The turning half of a swivel that lets a setter move a picker's column aside by hand. All sizes are from its sliding face and axis, in the working position.
- Below: a greased steel disc of 190 mm.
- A fixed 10 mm stop pin at (0, 55) stands 6 mm into this part and must end the travel at exactly 0° and 90°, clockwise from above.
- A fixed plunger with a 6 mm pin at (0, −80) enters 6 mm and must lock both positions.
- Column above: 70 mm centring bore, four M8 screws at (±28, ±73) reaching 11 mm in.
- Clamp nut: 40 mm shank through the middle, with a 60 mm flange that presses down 20 mm above the datum.
- Clamping 4 kN, tipping 85 N m.
- Yearly need: 400.

Two positions, two stops and a clamped sliding face call for a flat, hard-wearing disc. I turn it from C45, 190 × 16 mm, and mill and drill the rest.

A 69.8 mm spigot rises 4 mm into the column's bore. Its top is also the clamp nut's seat, at the required 20 mm.

The stop pin runs in a groove at 55 mm radius, 10.4 mm wide and 7 mm deep, so the pin's end stays 1 mm clear. The extra width would add play at both ends, so I shorten the arc by 0.2 mm at each end and the pin meets the metal at exactly 0° and 90°.

The plunger gets two 6.1 mm holes, 8 mm deep, at 80 mm radius: one at (0, −80) and one at (80, 0), which arrives over the plunger after the quarter turn. The four M8 threads go right through and lie clear of groove and index holes.

CAD program (build123d, mm):

```python
"""Upper ring."""

import math
from collections import namedtuple
from build123d import *

Z = Vector(0, 0, 1)
CUT = Mode.SUBTRACT
SWIVEL = 90
LEAD_IN = 0.5
LUG_X = 28
LUG_Y = 73
LUG_BOLTS = [(x, y) for x in (-LUG_X, LUG_X) for y in (-LUG_Y, LUG_Y)]
RING_D, RING_T, PILOT_H = 190, 16, 4
UPPER_PILOT = 70
PILOT_PLAY = 0.2
KING_D = 40
STOP_R = 55
STOP_PIN = 10
STOP_GROOVE = 10.4
STOP_DEPTH = 7
INDEX_R = 80
INDEX_PIN = 6
COARSE = {3: 0.5, 4: 0.7, 5: 0.8, 6: 1, 8: 1.25, 10: 1.5, 12: 1.75, 16: 2}


def aim(at, along, across=None):
    """A place whose z points along, and whose x points across."""
    return Plane(origin=at, z_dir=along, x_dir=across).location


def polar(r, degrees):
    return r * math.cos(math.radians(degrees)), r * math.sin(math.radians(degrees))


def outline(corners, plane=Plane.XY):
    """A closed sketch through corners (u, v), rounded where they are (u, v, radius)."""
    with BuildSketch(plane) as sketch:
        Polygon(*[c[:2] for c in corners], align=None)
        for u, v, radius in (c for c in corners if len(c) > 2 and c[2]):
            fillet(sketch.vertices().sort_by_distance((u, v, 0))[0], radius)
    return sketch.sketch


def half_section(steps):
    """The sketch to revolve about z, from (diameter, z) corners."""
    return outline([(d / 2, z) for d, z in steps], Plane.XZ)


Bore = namedtuple("Bore", "kind at along d depth through pitch sunk sunk_d", defaults=(False, 0, 0, 0))


def tapped(d, places, along, depth, through=False, pitch=None):
    return [Bore("tap", Vector(p), along, d, depth, through, pitch or COARSE[d]) for p in places]


def drilled(d, places, along, depth, through=False):
    return [Bore("drill", Vector(p), along, d, depth, through) for p in places]


def first_drill(hole):
    """Diameter and full depth of the drill that opens a hole."""
    d, extra = {"tap": (round(hole.d - hole.pitch + 1e-6, 1), 2 * hole.pitch), "ream": (round(hole.d - 0.2, 1), 1)}.get(hole.kind, (hole.d, 0))
    return d, hole.depth + extra


def drill(*groups):
    """Cuts holes into the part in hand. Fits have a lead-in, and blind holes end in the drill's point."""
    cutters = []
    for hole in (h for group in groups for h in group):
        fit = hole.kind in ("ream", "bore")
        steps = [(hole.sunk_d, 0), (hole.sunk_d, hole.sunk), (hole.d, hole.sunk)] if hole.sunk else [(hole.d + 2 * LEAD_IN, 0), (hole.d, LEAD_IN)] if fit else [(hole.d, 0)]
        steps = [(0, -0.3), (steps[0][0], -0.3), *steps, (hole.d, hole.depth)]
        if hole.through or hole.kind == "bore":
            steps.append((0, hole.depth))
        else:
            d, depth = first_drill(hole)
            steps += [(d, hole.depth), (d, depth)] * (depth > hole.depth) + [(0, depth + 0.3 * d)]
        cutters.append(aim(hole.at, hole.along) * Solid.revolve(half_section(steps).face(), 360, Axis.Z))
    for cutter in cutters:
        add(cutter, mode=CUT)


def level(points, z):
    return [(x, y, z) for x, y in points]


RING_RIM = [(RING_D - 2 * LEAD_IN, 0), (RING_D, LEAD_IN), (RING_D, RING_T - LEAD_IN), (RING_D - 2 * LEAD_IN, RING_T)]
RING_BOLT_HOLES = tapped(8, level(LUG_BOLTS, RING_T), -Z, RING_T, True)
UPPER_RING = [*RING_RIM, (UPPER_PILOT - PILOT_PLAY, RING_T), (UPPER_PILOT - PILOT_PLAY, RING_T + PILOT_H - LEAD_IN), (UPPER_PILOT - PILOT_PLAY - 1, RING_T + PILOT_H)]
UPPER_RING_BORE = [(KING_D + 1, 0), (KING_D, LEAD_IN), (KING_D, RING_T + PILOT_H - LEAD_IN), (KING_D + 1, RING_T + PILOT_H)]
UPPER_RING_HOLES = RING_BOLT_HOLES + drilled(INDEX_PIN + 0.1, [(*polar(INDEX_R, a), 0) for a in (-90, SWIVEL - 90)], Z, 8)

short = math.degrees((STOP_GROOVE - STOP_PIN) / 2 / STOP_R)
with BuildPart() as part:
    revolve(half_section(UPPER_RING + UPPER_RING_BORE[::-1]), Axis.Z)
    with BuildSketch():  # the stop pin's groove
        SlotArc(Edge.make_circle(STOP_R, start_angle=90 + short, end_angle=90 + SWIVEL - short), STOP_GROOVE)
    extrude(amount=STOP_DEPTH, mode=CUT)
    drill(UPPER_RING_HOLES)

result = part.part
```
